Under a drone, a camera gimbal's pan drive turns an arm that reaches back and carries an upright with everything else on it: 60 N acting along the pan axis, three times that in a landing, 150 arms a year. The drive, 57 mm across, hangs 42.5 mm below its top face, with a 32.98 x 1 mm spigot and four M3 threads on a 40 mm circle, and a fixed hub sits 6 mm above that face, on the drive's shaft, which is 19 mm across with its spacer. The upright slides along the arm on a 28.1 x 36.1 mm opening, 40 mm long, whose roof is 4.9 mm below the drive's face; its front moves between 81 and 129 mm behind the axis. An M4 stop screw, 12 mm behind that front and 22 mm below the drive's face, must end the travel at 81 and 96 mm when put in from the left, and at 81 and 129 mm from the right. An M4 clamp lever in the upright's roof, 20 mm behind its front, presses on the arm's top. A 3.5 mm lead leaves the back of the drive 36 mm below its top face and runs to the upright with slack to pay out.

The upright's pull acts at the pan axis, so the arm bends most where the upright grips it furthest back: 180 N x 129 mm = 23 N m. I mill the arm from solid 6061 as a hollow beam, 28 x 36 mm outside, with 2.5 mm sides and a 3 mm top. Even with the stop slots cut through both sides, that gives about 16 MPa. The disc in front is stressed more: where it meets the beam, 25 mm behind the axis, it is 5 mm thick and 30 mm wide, and 180 N x 25 mm = 4.5 N m gives about 36 MPa. 6061-T6 yields at 240 MPa or more.

It is hollowed from below, which leaves room for the lead's loop. A bulkhead behind the drive has a 7 mm wide passage for the lead and two M3 threads for a cover.

In front the beam steps up into a 5 mm disc over the drive, 1 mm clear of the hub. The disc has a 33.02 mm register and counterbored screw holes, so no head stands up into that gap.

The stop slots are 4.5 mm wide and closed at both ends. The left one allows 15 mm of travel and the right one 48 mm.

The part in FreeCAD (millimetres):

```python
"""Pan arm. x runs back from the pan axis and y to the right; z is the height over the floor, with the drive's top face at z = 348.
The drive hangs under the disc; the arm slides in the upright."""

import FreeCAD as App
import Part
from FreeCAD import Vector
from math import cos, radians, sin

PITCH = {2.5: 0.45, 3: 0.5, 4: 0.7, 5: 0.8, 6: 1, 10: 1}  # M10 is fine
CLEAR = {2.5: 2.7, 3: 3.2, 4: 4.3, 5: 5.3}
PLATE_T = 2
ARM_Z = 503
DECK_GAP, SHELF_GAP = 40, 60
LOWER_Z = ARM_Z - DECK_GAP / 2 - PLATE_T  # each plate's level is its underside
SHELF_Z = LOWER_Z - SHELF_GAP - PLATE_T
GIMBAL_POST_L = 44
ISOLATOR = (10, 10)
DAMPER_Z = SHELF_Z + PLATE_T + ISOLATOR[1]
GIMBAL_PLATE_Z = DAMPER_Z - GIMBAL_POST_L - PLATE_T
MOUNT = (62, 92, 12)
MOUNT_Z = GIMBAL_PLATE_Z - MOUNT[2]
HUB_H = 19
DISC_D, DISC_T, DISC_BORE, DISC_PCD, REGISTER = 57, 5, 30, 40, (33.02, 1.2)  # the register centres the drive
PAN_FACE = MOUNT_Z - HUB_H - 1 - DISC_T
PAN_ARM_W = 28
PAN_ARM_Z = (307, 343)
PAN_ARM_END = 165
PAN_ARM_STEP = 46
PAN_ARM_WALL = 2.5
PAN_STOP, PAN_TRAVEL, PAN_SLOT_W = (98, 326), {-1: (-5, 10), 1: (-5, 43)}, 4.5
PAN_ARM_BAY, BULKHEAD_X, BULKHEAD_T, CABLE_WAY, PAN_COVER_T, PAN_COVER_SCREW_Y, PAN_COVER_THREAD = (33, PAN_ARM_END - 3), 59, 8, 7, 3, 6.5, 8


def pairs(points):
    """The points and their mirror images across y = 0."""
    return [(x, s * y) for x, y in points for s in ((1, -1) if y else (1,))]


def polar(r, angle):
    return r * cos(radians(angle)), r * sin(radians(angle))


def ring(r, count, start=0):
    return [polar(r, start + 360 * k / count) for k in range(count)]


def rod(start, way, d, length):
    return Part.makeCylinder(d / 2, length, Vector(*start), Vector(*way))


def tapped(mouth, way, d, depth):
    """A blind thread, with the tap drill's run-out under it."""
    return [rod(mouth, way, d, depth),
            rod(mouth, way, round(d - PITCH[d], 2), depth + 3 * PITCH[d])]


def upright(shape):
    """The straight edges along z."""
    return [e for e in shape.Edges if e.BoundBox.ZLength > e.Length - 0.01]


def block(x, y, z, radius=0):
    """A box between three pairs of coordinates, its edges along z rounded."""
    box = Part.makeBox(x[1] - x[0], y[1] - y[0], z[1] - z[0], Vector(x[0], y[0], z[0]))
    return box.makeFillet(radius, upright(box)) if radius else box


def slot(x, z, width, depth):
    """A slot along x between two end centres, cut from y = 0 to the depth."""
    r = width / 2
    a, b = x
    profile = Part.Wire([
        Part.LineSegment(Vector(a, 0, z - r), Vector(b, 0, z - r)).toShape(),
        Part.Arc(Vector(b, 0, z - r), Vector(b + r, 0, z), Vector(b, 0, z + r)).toShape(),
        Part.LineSegment(Vector(b, 0, z + r), Vector(a, 0, z + r)).toShape(),
        Part.Arc(Vector(a, 0, z + r), Vector(a - r, 0, z), Vector(a, 0, z - r)).toShape(),
    ])
    return Part.Face(profile).extrude(Vector(0, depth, 0))


low, high, half = *PAN_ARM_Z, PAN_ARM_W / 2
part = rod((0, 0, PAN_FACE), (0, 0, 1), DISC_D, DISC_T)
part = part.fuse(block((0, PAN_ARM_STEP), (-half, half), (low, PAN_FACE + DISC_T))).removeSplitter()
part = part.makeFillet(5.5, [e for e in upright(part) if 20 < e.CenterOfMass.x < 30 and abs(e.CenterOfMass.y) > 1])
part = part.fuse(block((20, PAN_ARM_END), (-half, half), (low, high), 3)).removeSplitter()

cuts = [
    rod((0, 0, PAN_FACE), (0, 0, -1), DISC_D + 0.2, 60),
    rod((0, 0, PAN_FACE), (0, 0, 1), DISC_BORE, DISC_T),
    rod((0, 0, PAN_FACE), (0, 0, 1), *REGISTER),
]
for x, y in ring(DISC_PCD / 2, 4, 45):
    cuts.append(rod((x, y, PAN_FACE), (0, 0, 1), CLEAR[3], DISC_T))
    cuts.append(rod((x, y, PAN_FACE + 1.8), (0, 0, 1), 6, DISC_T))
inside, way = (PAN_ARM_WALL - half, half - PAN_ARM_WALL), (-CABLE_WAY / 2, CABLE_WAY / 2)
cuts.append(block(PAN_ARM_BAY, inside, (low, low + PAN_COVER_T), 5.5))
for x in ((PAN_ARM_BAY[0], BULKHEAD_X - BULKHEAD_T / 2), (BULKHEAD_X + BULKHEAD_T / 2, PAN_ARM_BAY[1])):
    cuts.append(block(x, inside, (low, high - 3), 5.5))
cuts.append(block((20, BULKHEAD_X + BULKHEAD_T), way, (low, low + 9)))
for x, y in pairs([(BULKHEAD_X, PAN_COVER_SCREW_Y)]):
    cuts += tapped((x, y, low + PAN_COVER_T), (0, 0, 1), 3, PAN_COVER_THREAD)
for side, (fore, aft) in PAN_TRAVEL.items():
    cuts.append(slot((PAN_STOP[0] + fore, PAN_STOP[0] + aft), PAN_STOP[1], PAN_SLOT_W, side * half))

for tool in cuts:
    part = part.cut(tool)

result = part.removeSplitter()
Part.show(result)
```
